One wheel is to serve all four corners of a tracked pool robot, 80,000 a year. Count outward from the inner face of an idler gear, 8 mm wide, with 20 teeth of module 1.5, whose axis is 39 mm from the axle; it must turn 1.6 times as fast as the wheel. A driving pinion of the same tooth size, also with 20 teeth, lies from 12.5 to 20.5 mm, 45 mm from the axle, and turns four times per wheel turn in the same direction.

The wheel turns on a fixed 10 mm axle, in bushes 13 mm outside, between end faces at 10.7 and 35.3 mm. A rubber track with teeth at 7 mm pitch, 77 mm inside radius, lies from 4 to 46 mm; its guide lugs need the wheel's rim to end at 33 mm. A cover with four hooks at 68 mm radius snaps on from outside. A screwdriver must pass 53 mm from the axle. Torque peaks at 3.2 N m, under water.

The pinion turns with the wheel, so it must mesh inside a ring: 45 mm of offset and a ratio of 4 give 80 internal teeth. The idler, 39 mm away, needs 32 teeth on the hub. Both gears, the 70 track teeth and the hub are moulded in one ABS piece, which saves joints that would have to carry torque. Rear wheels don't use the gears, but one mould serves all four.

At 3.2 N m the ring's teeth carry only 53 N. If the idler jams, the hub's teeth carry 3.2 / 0.024 = 133 N, about 30 MPa at the root, which is close to ABS's limit.

A 2.5 mm web joins rim, ring and hub. The gears open inward and the track teeth outward from a thin flange, so the mould simply opens along the axle. The hub's bore narrows from both ends toward the web and grips a bush at each.

Five ribs stiffen the web. Five 8 mm holes, 53 mm from the axle, pass a screwdriver and let air out from under the cover, and four windows take its hooks.

CAD program (CadQuery, mm):

```python
"""Wheel, built along its axle with z outward; the idler gear's inner face, from which the brief counts, lies at z = 146."""

import math
import cadquery as cq

WALL, LEAST_DRAFT = 2.5, 0.6
BAND_IN = 77
TOOTH_TIP = 74.8
LUG_TIP = 69
WHEEL_TEETH = 70
WHEEL_IN, WHEEL_FLANGE, WHEEL_WEB, WHEEL_OUT, RIM_IN = 149.5, 151, 169.5, 179, 72.2
HUB_IN = 158
HUB_OUT = 180
HUB_BORE = 13
PETALS = 5
SKIRT_R = LUG_TIP - 0.7
SNAP_HALF = 9
ACCESS_R, ACCESS_D = 53, 8  # holes in the wheels' webs
MODULE = 1.5
BACKLASH = 0.14
RING_PLAY = 0.14
RING_Z = 80
HUB_Z = 32
BRUSH_TRAIN = 146
DRIVE_TRAIN = 158.5
FAR = 400


def tan(degrees):
    return math.tan(math.radians(degrees))


def polar(r, degrees):
    return r * math.cos(math.radians(degrees)), r * math.sin(math.radians(degrees))


def cone(r0, r1, z0, z1):
    """A round body along z: radius r0 at z0 and r1 at z1."""
    return cq.Workplane(obj=cq.Solid.makeCone(r0, r1, z1 - z0, cq.Vector(0, 0, z0)))


def between(*outlines):
    """A drafted body through closed wires."""
    return cq.Workplane(obj=cq.Solid.makeLoft(list(outlines), True))


def gear_outline(teeth, z, grow=0.0, inner=False):
    """Involute teeth of 20 degrees, one on +x; inner gives the room inside a ring gear. grow: stock all round, for draft."""
    pitch = MODULE * teeth / 2
    base = pitch * math.cos(math.radians(20))
    if inner:
        tip, root = pitch + 1.25 * MODULE + grow, pitch - 0.9 * MODULE + grow
    else:
        tip, root = pitch + MODULE + grow, pitch - 1.25 * MODULE + grow
    thicker = (BACKLASH if inner else -BACKLASH) / 2 + 1.45 * grow

    def involute(r):
        a = math.acos(min(base / r, 1))
        return math.tan(a) - a

    def half(r):
        return math.degrees(math.pi / 2 / teeth + involute(pitch) - involute(r - grow) + thicker / pitch - 0.36 * grow / pitch)

    start, edges = max(root, base + grow), []
    radii = [start, (start + tip) / 2, tip]
    for k in range(teeth):
        def at(r, a):
            return cq.Vector(*polar(r, 360 * k / teeth + a), z)

        rise, fall = [at(r, -half(r)) for r in radii], [at(r, half(r)) for r in radii[::-1]]
        tooth = [cq.Edge.makeThreePointArc(*rise), cq.Edge.makeLine(rise[2], fall[0]), cq.Edge.makeThreePointArc(*fall)]
        if start > root:
            tooth = [cq.Edge.makeLine(at(root, -half(start)), rise[0]), *tooth, cq.Edge.makeLine(fall[2], at(root, half(start)))]
        edges += [*tooth, cq.Edge.makeLine(at(root, half(start)), at(root, 360 / teeth - half(start)))]
    return cq.Wire.assembleEdges(edges)


def wheel_rim(z, less):
    corners = []
    for k in range(WHEEL_TEETH):
        for r, half in ((BAND_IN - 0.1, -2.1), (TOOTH_TIP - 0.3, -1.3), (TOOTH_TIP - 0.3, 1.3), (BAND_IN - 0.1, 2.1)):
            x, y = polar(r - less, 360 * k / WHEEL_TEETH - 90 + math.degrees((half + math.copysign(0.7 * less, half)) / r))
            corners.append(cq.Vector(x, y, z))
    return cq.Wire.makePolygon(corners, close=True)


web, ring, lean = WHEEL_WEB + WALL, MODULE * (RING_Z / 2 + 1.25) + 2.3, tan(LEAST_DRAFT)
hub, core, hub_room, ring_low = HUB_BORE / 2 + 2.7, RIM_IN + 1.4, MODULE * (HUB_Z / 2 - 1.25) - 2.2, DRIVE_TRAIN - 0.5

# flange, rim, web and hub
wheel = (
    cq.Workplane("XZ")
    .polyline([
        (RIM_IN, WHEEL_IN), (BAND_IN - 0.05, WHEEL_IN), (BAND_IN - 0.05, WHEEL_FLANGE), (core, WHEEL_FLANGE),
        (core, WHEEL_OUT), (RIM_IN - 0.2, WHEEL_OUT), (RIM_IN - 0.3, web), (hub, web), (hub - 0.15, HUB_OUT),
        (HUB_BORE / 2, HUB_OUT), (HUB_BORE / 2 - (WHEEL_WEB - HUB_IN) * lean, WHEEL_WEB), (HUB_BORE / 2, HUB_IN),
        (hub - 0.2, HUB_IN), (hub, WHEEL_WEB), (RIM_IN - 0.35, WHEEL_WEB),
    ])
    .close()
    .revolve(360, (0, 0, 0), (0, 1, 0))
)

# ribs
rib_start = HUB_BORE / 2 + 1
ribs = (
    cq.Workplane("XY", origin=(0, 0, web))
    .polarArray((rib_start + ring) / 2, 90 + 180 / PETALS, 360, PETALS)
    .rect(ring - rib_start, 2)
    .extrude(HUB_OUT - 3 - web, taper=LEAST_DRAFT)
)
wheel = wheel.union(ribs)

# they let the air out from under the cover, and a screwdriver through
access = (
    cq.Workplane("XY", origin=(0, 0, WHEEL_WEB))
    .polarArray(ACCESS_R, 90, 360, PETALS)
    .circle(ACCESS_D / 2)
    .extrude(WALL)
)
wheel = wheel.cut(access)

# windows for the cover's hooks
window = 2 * (SNAP_HALF + 0.25)
strips = (
    cq.Workplane("XY", origin=(0, 0, WHEEL_WEB))
    .box(FAR, window, 4 * WALL)
    .union(cq.Workplane("XY", origin=(0, 0, WHEEL_WEB)).box(window, FAR, 4 * WALL))
)
windows = (
    cq.Workplane("XY", origin=(0, 0, WHEEL_WEB))
    .circle(SKIRT_R + 0.1)
    .circle(ring + 0.6)
    .extrude(WALL)
    .intersect(strips)
)
wheel = wheel.cut(windows)

teeth = between(
    wheel_rim(WHEEL_FLANGE, 0),
    wheel_rim(WHEEL_OUT, (WHEEL_OUT - WHEEL_FLANGE) * lean),
).cut(
    cq.Workplane("XY", origin=(0, 0, WHEEL_IN)).circle(core - 0.3).extrude(WHEEL_OUT - WHEEL_IN),
    clean=False,
)

# both gears
ring_gear = cone(ring - 0.2, ring, ring_low, WHEEL_WEB).cut(
    between(
        gear_outline(RING_Z, ring_low, RING_PLAY, True),
        gear_outline(RING_Z, WHEEL_WEB, RING_PLAY - (WHEEL_WEB - ring_low) * lean, True),
    ),
    clean=False,
)
hub_gear = between(
    gear_outline(HUB_Z, BRUSH_TRAIN, -0.08),
    gear_outline(HUB_Z, WHEEL_WEB, (WHEEL_WEB - BRUSH_TRAIN) * lean - 0.08),
).cut(cone(hub_room, hub_room - 0.25, BRUSH_TRAIN, WHEEL_WEB), clean=False)

result = (
    wheel
    .union(teeth, clean=False)
    .union(ring_gear, clean=False)
    .union(hub_gear, clean=False)
)
```
